In a helicopter's gearbox frame, an upright countershaft carries a belt pulley. This part holds the shaft's upper bearing between two side plates, and a control servo stands on it. Datum: the shaft's axis and the part's underside; x points forward.

- Bearing 10 x 22 x 6 mm, fixed on the shaft from z = 0 to 6.
- Plates 96 mm apart inside, 2 mm thick. At z = 5 each has a reamed 5 mm hole at x = -18 and a 5 mm wide slot at x = 32.
- The servo's frame stands on top, with M3 threads in its foot at x = -19 and 41, y = -14.5.
- The pulley, 88 mm across, turns 1.5 mm below the underside.
- The mast's sleeve, 18 mm across, stands at x = 66.
- The belt pulls the shaft forward with about 500 N.
- To change the belt, the part must lift off the shaft with its servo while the plates stay joined.
- 100 a year.

Removal for a belt change decides most of this. Pressed dowels would lock the part between the plates, so shoulder screws locate it from outside. Each side has two 5 mm reamed seats, 2.5 mm deep, with M4 threads behind them. With the screws out, the block is free to rise.

The bearing has to stay on the shaft, so its seat opens downward and is bored to 22.01 mm, a sliding fit. A shoulder with an 18 mm hole lies above it.

The servo's screws come from below, where the pulley leaves only 1.5 mm. Their heads go into pockets 3.5 mm deep.

I mill it from 10 mm 6061 plate, 71 mm long, and it ends 10 mm short of the mast's sleeve. Three windows lighten it and leave at least 4 mm round the seat. The belt's 500 N on 22 x 6 mm is only 4 MPa, so a harder alloy isn't needed.

The part in FreeCAD (millimetres):

```python
"""Middle block. Here x = 0 is the mast's axis, so the shaft's axis lies at x = -66; z = 0 is the underside."""

import FreeCAD as App
import Part
from FreeCAD import Vector

HALF_W, SHEET = 48, 2                       # half the room between the side plates; all frame sheet
UP = Vector(0, 0, 1)
SIDES = (-1, 1)                             # right, left
PITCH = {2.5: 0.45, 3: 0.5, 4: 0.7, 5: 0.8, 6: 1, 10: 1.5, 12: 1.5}
CLEAR = {3: 3.4, 4: 4.5, 5: 5.5, 6: 6.6}
BEARINGS = {"685": (5, 11, 5), "686": (6, 13, 5), "688": (8, 16, 5), "6800": (10, 19, 5), "6803": (17, 26, 5),
            "6806": (30, 42, 7), "6900": (10, 22, 6), "6902": (15, 28, 7)}
COUNTER_X = -66
BLOCK_T = 10
LOWER_BALL_R = 45
HORN = 20


def drilled(points, along, d, depth):
    return [(Vector(*p), along, d, depth, "drill") for p in points]


def tapped(points, along, d, depth):
    return [(Vector(*p), along, d, depth, "tap") for p in points]


def reamed(points, along, d, depth):
    return [(Vector(*p), along, d, depth, "ream") for p in points]


def seat(bearing):
    """The bore for a bearing's outer ring, and the ring's width. N7; H7 for the countershaft, whose upper block lifts off."""
    _, d, width = BEARINGS[bearing]
    return d + (0.01 if bearing == "6900" else -0.02 if d > 20 else -0.01), width


def side_taps(xs, z=BLOCK_T / 2, d=4, depth=11):
    """Holes for the screws through both side plates."""
    return [h for side in SIDES for h in tapped([(x, side * HALF_W, z) for x in xs], Vector(0, -side, 0), d, depth)]


def side_pins(xs, d, depth, z=BLOCK_T / 2):
    """Holes for the pressed dowels, or the fitted screws, that locate a piece in both side plates."""
    return [h for side in SIDES for h in reamed([(x, side * HALF_W, z) for x in xs], Vector(0, -side, 0), d, depth)]


def drill(block, holes):
    """Cuts holes in the block. A tapped or reamed hole is blind and ends in the drill's point."""
    for at, along, d, depth, how in holes:
        if how == "ream":
            core, deep = (d - 0.2) / 2, depth + 1.2
            depth += 0.5
        elif how == "tap":
            core, deep = (d - PITCH[d]) / 2, depth + 3 * PITCH[d]
        block = block.cut(Part.makeCylinder(d / 2, depth, at, along))
        if how != "drill":
            block = block.cut(Part.makeCylinder(core, deep, at, along))
            block = block.cut(Part.makeCone(core, 0, 0.6 * core, at + along * deep, along))
    return block


def bearing_seat(block, bore, shoulder):
    """Cuts a seat with its lead-in, and the smaller hole that goes on behind its shoulder."""
    at, along, d, depth, _ = bore
    r, inner, through = d / 2, round(d) / 2 - shoulder, depth + 10
    block = block.cut(Part.makeCylinder(r, depth, at, along))
    block = block.cut(Part.makeCone(r + 0.3, r, 0.3, at, along))
    return block.cut(Part.makeCylinder(inner, through, at, along))


def plate(points, radius, thickness):
    """A polygon's prism, all its upright edges rounded."""
    corners = [Vector(x, y, 0) for x, y in points]
    solid = Part.Face(Part.makePolygon(corners + corners[:1])).extrude(Vector(0, 0, thickness))
    return solid.makeFillet(radius, [e for e in solid.Edges if e.BoundBox.ZLength > thickness / 2])


def window(x0, x1, y0, y1):
    return [(x0, y0), (x1, y0), (x1, y1), (x0, y1)]


def mirrored(half):
    """An outline from its half on the +y side."""
    return [*half, *((x, -y) for x, y in half[::-1])]


def grid(xs, ys, z):
    return [(x, y, z) for x in xs for y in ys]


MIDDLE_XS = (-84, -34)
SHOULDER = (5, 4)
FRAME_EAR_XS = (-20, 40)


def bearing_block(half_outline, windows, seats, holes, seat_side):
    """A block between the side plates. seats: (x, bearing), bored from above (1) or below (-1)."""
    block = plate(mirrored(half_outline), 3.5, BLOCK_T)
    for shape in windows:
        block = block.cut(plate(shape, 3.5, BLOCK_T))
    for bore in block_seats(seats, seat_side):
        block = bearing_seat(block, bore, 2)
    return drill(block, holes)


def block_seats(seats, seat_side):
    return [h for x, bearing in seats
            for h in reamed([(x, 0, BLOCK_T * (seat_side > 0))], Vector(0, 0, -seat_side), *seat(bearing))]


MIDDLE_SEATS = [(COUNTER_X, "6900")]
SERVO_FOOT_Y = -14.5
REAR_SERVO_X = -LOWER_BALL_R - HORN
FOOT_SINK = 3.5
SERVO_FEET = grid([REAR_SERVO_X + x for x in FRAME_EAR_XS], [SERVO_FOOT_Y], 0)
MIDDLE_FITS, MIDDLE_TAPS = side_pins(MIDDLE_XS, d=SHOULDER[0] + 0.02, depth=SHOULDER[1] - SHEET), side_taps(MIDDLE_XS)
MIDDLE_HOLES, MIDDLE_SINKS = MIDDLE_FITS + MIDDLE_TAPS + drilled(SERVO_FEET, UP, CLEAR[3], BLOCK_T), drilled(SERVO_FEET, UP, 6, FOOT_SINK)

windows = [window(-79, -39, 15, 44), window(-79, -39, -44, -20), window(-51, -27, -9, 10)]

result = bearing_block([(-19, 18), (-29, HALF_W), (-90, HALF_W)], windows, MIDDLE_SEATS, MIDDLE_HOLES + MIDDLE_SINKS, -1)
Part.show(result)
```
